Two joints of a helium vessel are held shut by V-band clamps. Each clamp has three equal segments inside a strap, which makes 1,800 segments a year.

At each joint two Ø133 rims meet face to face. Together they are 7 mm thick at the edge, and their backs spread at 20° a side down to Ø120 hubs. The segments have to wedge these rims together when the strap is drawn tight.

The strap is 19 mm wide with an inside diameter of 142 mm; its nut gives it a tension of 3.3 kN. The strap's ends stand 21° apart at the nut, over one of the segments: one end laps that segment by 16.5°, the other by 76.5°. The segments are fixed to it and must still move inward as it tightens. On one side a housing wall stands 10 mm from the joint plane.

Helium at 16 bar over Ø120 pushes the rims apart with 18.1 kN. The clamps stay in a dry room.

Each segment is a curved channel whose flanks match the rims' 20°. A strip of 3 mm 304 is laser cut, pressed over a curved V punch and trimmed; 1,800 a year repay that one simple tool. The crown is then spot welded to the strap. The segment under the strap's gap is welded only on the 76.5° side; welds on both sides would tie the strap's ends together, and it could not tighten.

Only the flanks may touch, or the wedge would stop short. The crown's inside is at radius 68 mm, 1.5 mm outside the rims, and the inner edges end at 61.5 mm, 1.5 mm outside the hubs. The 2 mm inside bends run out at 66.7 mm, just beyond the rims' edge at 66.5 mm, so they do not ride on it.

Each segment spans 114°. Three leave gaps of 6°, which close a little as the strap tightens.

Without friction, holding 18.1 kN takes 18.1 × tan 20° / π = 2.1 kN in the strap, which has 3.3 kN. The section is 17 mm wide and clears the housing wall by 1.5 mm.

The model, in build123d:

```python
"""Vee segment."""

from math import radians, tan
from build123d import *

RIM_R = 66.5
RIM_TIP = 3.5
RIM_ANGLE = 20
VEE_IN = 61.5
VEE_OUT = 71
VEE_T = 3
VEE_BEND = 2
VEE_ARC = 114
STRAP_W = 19


def boss(d, z0, z1, at=((0, 0),), plane=Plane.XY, mode=Mode.ADD):
    with BuildSketch(plane.offset(z0)) as sketch:
        with Locations(*at):
            Circle(d / 2)
    extrude(sketch.sketch, z1 - z0, mode=mode)


def hole(d, z0, z1, at=((0, 0),), plane=Plane.XY):
    boss(d, z0, z1, at, plane, Mode.SUBTRACT)


def flank(r):
    """The thickness of a V rim at this radius."""
    return RIM_TIP + (RIM_R - r) * tan(radians(RIM_ANGLE))


def vee_corners(reach):
    crown = VEE_OUT - VEE_T
    return [(reach, -flank(reach)), (crown, -flank(crown)), (crown, flank(crown)), (reach, flank(reach))]


with BuildPart() as part:
    with BuildSketch(Plane.XZ.rotated((0, 0, -VEE_ARC / 2))):
        with BuildLine():
            FilletPolyline(*vee_corners(VEE_IN - 1), radius=VEE_BEND)
            offset(amount=VEE_T, side=Side.RIGHT)
        make_face()
    revolve(axis=Axis.Z, revolution_arc=VEE_ARC)
    hole(2 * VEE_IN, -STRAP_W, STRAP_W)

result = part.part
```
